A gantry's drag chain lays its lower run down and picks it up again as the gantry travels. It needs something to lie on. Datum: cabinet middle (x), front face of a vertical bulkhead (y, forward is negative), level of the chain's underside (z).

- The chain is 30 wide over its side plates, centred at y = -94. Its fixed end begins at x = -45 and is 24 long to the right, with two M3 holes at x = -38, 17 apart. The run lies up to 361 to the left of x = -45.
- The bulkhead takes M4 screws at x = -375, -215 and -55, z = 14.
- Hose coils on the bulkhead reach up to z = -4 and forward to y = -46 below the right end. A cable hole 26 across is centred at x = 10, z = 18.
- Chain, hoses and cables weigh under 1 kg.
- Acid mist; 60 a year.

Only 4 mm are free above the coils, so ribs or a flange turned down are out there. A lip folded down at the front edge would clear them, but the light load needs none. A thin plate with its flange turned up fits: 1.52 mm 5052, laser-cut with one bend and anodised. It keeps 2.5 mm over the coils.

It is 400 mm long, from x = -415 to -15. That covers the chain's whole lower run and its fixed end, and stops short of the cable hole. Its front edge lies 3 mm beyond the chain's side.

With 10 N on the chain's line, 90 mm from the bend, the moment is 0.9 N m. The full length has 154 mm³, so the stress is 6 MPa and the edge sinks about 0.4 mm, which a chain doesn't notice.

The flange stands 22 mm up the bulkhead, with three M4 holes where a screwdriver reaches them from in front. Two M3 holes hold the chain's end.

The part in CadQuery (millimetres):

```python
"""Chain shelf. The X chain's lower run lies on it.

Here the bulkhead's front face is at y = 230, and the chain's underside at z = 444.
"""

import cadquery as cq

SHEET = 1.52
BEND_R = 2
BULKHEAD_Y = 230
GANTRY_CHAIN = 25
CHAIN_R = 25
X_CHAIN_Y = 136
X_CHAIN_X = (-45, 34)
CHANNEL_Z = 494
CHAIN_SHELF_X, CHAIN_SHELF_Z = (-415, -15), CHANNEL_Z - 2 * CHAIN_R
CLEARANCE = {2.9: 3.4, 3: 3.4, 3.5: 4.5, 4: 4.5, 4.2: 4.8, 5: 5.5, 8: 9}

heel = BULKHEAD_Y - SHEET - BEND_R

# The shelf and its upturned flange, seen from the end
shelf = (
    cq.Workplane("YZ", origin=(CHAIN_SHELF_X[0], 0, 0))
    .moveTo(X_CHAIN_Y - 18, CHAIN_SHELF_Z - SHEET)
    .lineTo(heel, CHAIN_SHELF_Z - SHEET)
    .tangentArcPoint((BEND_R + SHEET, BEND_R + SHEET))
    .lineTo(BULKHEAD_Y, CHAIN_SHELF_Z + 22)
    .lineTo(BULKHEAD_Y - SHEET, CHAIN_SHELF_Z + 22)
    .lineTo(BULKHEAD_Y - SHEET, CHAIN_SHELF_Z + BEND_R)
    .tangentArcPoint((-BEND_R, -BEND_R))
    .lineTo(X_CHAIN_Y - 18, CHAIN_SHELF_Z)
    .close()
    .extrude(CHAIN_SHELF_X[1] - CHAIN_SHELF_X[0])
)

# Screws into the bulkhead
shelf = (
    shelf.copyWorkplane(
        cq.Workplane("XZ", origin=(sum(CHAIN_SHELF_X) / 2, BULKHEAD_Y - SHEET, CHAIN_SHELF_Z + 14))
    )
    .rarray(160, 1, 3, 1)
    .hole(CLEARANCE[4], 8)
)

# Screws through the chain's end
shelf = (
    shelf.copyWorkplane(
        cq.Workplane("XY", origin=(X_CHAIN_X[0] + 7, X_CHAIN_Y, CHAIN_SHELF_Z + 2.5))
    )
    .rarray(1, GANTRY_CHAIN - 8, 1, 2)
    .hole(CLEARANCE[3], 8)
)

result = shelf
```
